In a toy's spring motor this gear drives two shafts at once, and lets the key wind the spring without turning them.

It runs loose on a 3.2 mm round seat of the winding arbor, 0.95 mm long between a flange and the ratchet. Two brass pinions mesh with it, each 16.5 mm from the arbor. They have ten teeth of module 0.5, 20 degrees and a profile shift of +0.35, and each must turn 5.6 times as fast as the gear.

The ratchet turns with the arbor. Its two sprung pawls lie opposite each other at 7.5 mm radius. Their tips are 2 mm wide and 0.3 thick, lie 3 mm long at 15 degrees, and reach 0.67 mm below your face when you lie against the flange. One way they must push you, the other way click past.

The torque is 72 N mm wound, and 180 after overwinding. 30,000 a year, oiled once.

The ratio and the ten-toothed pinions give 56 teeth. At 16.5 mm between centres the pinions' shift of +0.35 is answered by −0.35 here.

The seat is 0.95 mm long. Sheet of 0.8 mm leaves 0.15 mm of end play, and is still thicker than the pawls reach while the gear lies against the flange. Teeth, slots and bore are all flat shapes, so one stroke of a die makes the gear from DC01 steel, with zinc against rust.

Eight slots lie at 7.5 mm radius. The number is even, so both pawls drop in together, and a click comes every 45 degrees. Each slot is 2.6 mm wide for the 2 mm tip, and 2.8 mm long, so its rear edge backs the sloping tip while the front edge takes the push. At 180 N mm each tip presses with 180 / (2 × 7.5) = 12 N, or 20 MPa on its end.

The bore is 3.35 mm. Eight round holes of 2.8 mm lie between the slots and the teeth.

The part in CadQuery (millimetres):

```python
"""Main gear."""

import math
import cadquery as cq


def polar(length, degrees):
    return length * math.cos(math.radians(degrees)), length * math.sin(math.radians(degrees))


RUN_PLAY = 0.15
MODULE, PRESSURE_ANGLE, SHIFT, BACKLASH = 0.5, 20, 0.35, 0.1
MAIN_TEETH = 56
MAIN_SHEET = 0.8
MAIN_HOLES = (10.5, 8, 2.8)
ARBOR_JOURNAL = 3.2
RATCHET_SLOTS = 8
SLOT_SIZE = (2.8, 2.6)
PAWL_R = 7.5


def teeth(count, shift):
    """The outline of an involute gear, with a tooth on +x."""
    pitch, angle = MODULE * count / 2, math.radians(PRESSURE_ANGLE)
    base, root, tip = pitch * math.cos(angle), pitch - MODULE * (1.25 - shift), pitch + MODULE * (1 + shift)
    involute = lambda r: math.tan(a := math.acos(min(base / r, 1))) - a
    half = lambda r: math.degrees((math.pi / 2 + 2 * shift * math.tan(angle) - BACKLASH / 2 / MODULE) / count + involute(pitch) - involute(r))
    middle = (root + tip) / 2
    outline = cq.Workplane("XY").moveTo(*polar(root, -half(root)))
    for k in range(count):
        turn = 360 * k / count
        outline = (
            outline
            .threePointArc(polar(middle, turn - half(middle)), polar(tip, turn - half(tip)))
            .lineTo(*polar(tip, turn + half(tip)))
            .threePointArc(polar(middle, turn + half(middle)), polar(root, turn + half(root)))
            .lineTo(*polar(root, turn + 360 / count - half(root)))
        )
    return outline.close()


slots = (
    cq.Workplane("XY")
    .polarArray(PAWL_R, 0, 360, RATCHET_SLOTS)
    .rect(SLOT_SIZE[1], SLOT_SIZE[0])
    .extrude(MAIN_SHEET)
    .edges("|Z")
    .fillet(0.3)
)

gear = (
    teeth(MAIN_TEETH, -SHIFT)
    .extrude(MAIN_SHEET)
    .faces(">Z")
    .workplane(origin=(0, 0, 0))
    .hole(ARBOR_JOURNAL + RUN_PLAY)
    .faces(">Z")
    .workplane(origin=(0, 0, 0))
    .polarArray(MAIN_HOLES[0], 180 / MAIN_HOLES[1], 360, MAIN_HOLES[1])
    .hole(MAIN_HOLES[2])
    .cut(slots)
)

result = gear
```
